Water must not creep in where an outdoor cable sleeve ends on the lug. The lug's barrel can be anything from 34 to 60 mm across, and its surface is not smooth. Design what seals between barrel and sleeve.

In store it sits on a plastic core, 74 mm outside. With x from the core's lug end, the rubber sleeve starts at x = 19 mm and covers everything beyond. The sleeve's lip stands 1.4 mm above whatever it lies on. The sleeve's first rain skirt rises at x = 88 mm, and the seal should not reach under it. When the core is removed, the sleeve shrinks and presses the seal onto the barrel with roughly 0.1 MPa. Make 20,000 a year.

A cured ring would have to fit one barrel. Uncured silicone putty takes the shape of any barrel when the sleeve squeezes it. It is pressed between two half dies round a mandrel and stays soft.

The band runs from x = 15 to 88 mm and is 3 mm thick in its middle. That is a section of π x (40² - 37²) = 726 mm². At unchanged length it makes a layer 3.6 mm thick on a 60 mm barrel and 5.8 mm on a 34 mm one.

Both ends of the covered part thin to 0.7 mm, so the sleeve runs on and off without a sharp step that would trap air. In front of the lip stands a rounded bead, 3.3 mm high. The lip's outside is 0.7 + 1.4 = 2.1 mm above the core, so the bead stands 1.2 mm proud and covers the rubber's cut end.

The part in OpenSCAD (millimetres):

```openscad
// Top seal.

$fn = 192;

NARROW_R = 37;
RUBBER_FROM = 19;
SWELL = 25;
BEAD_FROM = 15;
BEAD_R = 40.3;
BEAD_NOSE = 2.5;
BEAD_HEEL = 1.2;
SEAL_FULL = 32;
SEAL_FADE = 78;
SEAL_TO = 88;
SEAL_T = 3;
SEAL_LIP = 0.7;
ARC_STEPS = 16;

// Profile corners: [x, radius from the axis, blend radius]
SEAL_BORE = [[BEAD_FROM, NARROW_R, 0], [SEAL_TO, NARROW_R, 0]];
SEAL_BEAD = [[BEAD_FROM, BEAD_R, BEAD_NOSE], [RUBBER_FROM, BEAD_R, BEAD_HEEL]];
SEAL_BACK = [[RUBBER_FROM, NARROW_R + SEAL_LIP, 0],
             [SEAL_FULL, NARROW_R + SEAL_T, 3 * SWELL],
             [SEAL_FADE, NARROW_R + SEAL_T, 2 * SWELL],
             [SEAL_TO, NARROW_R + SEAL_LIP, 0]];
back = concat(SEAL_BEAD, SEAL_BACK);

outline = concat(SEAL_BORE, [for (i = [len(back) - 1 : -1 : 0]) back[i]]);

function unit(v) = v / norm(v);
function xy(p) = [p[0], p[1]];

// Points of the corner p between a and b, rounded to radius r
function corner(a, p, b, r) =
    r == 0 ? [p] :
    let (
        u = unit(a - p),
        v = unit(b - p),
        half = acos(u * v) / 2,
        m = unit(u + v),
        centre = p + m * r / sin(half),
        mid = atan2(-m[1], -m[0]),
        sweep = sign(cross(v, u)) * (90 - half)
    )
    [for (i = [0 : ARC_STEPS])
        let (t = mid + sweep * (2 * i / ARC_STEPS - 1))
        centre + r * [cos(t), sin(t)]];

function blended(pts) =
    let (n = len(pts))
    [for (i = [0 : n - 1])
        each corner(xy(pts[(i + n - 1) % n]), xy(pts[i]),
                    xy(pts[(i + 1) % n]), pts[i][2])];

// Revolved about the X axis
rotate([0, 90, 0])
    rotate_extrude()
        polygon([for (p = blended(outline)) [p[1], p[0]]]);
```
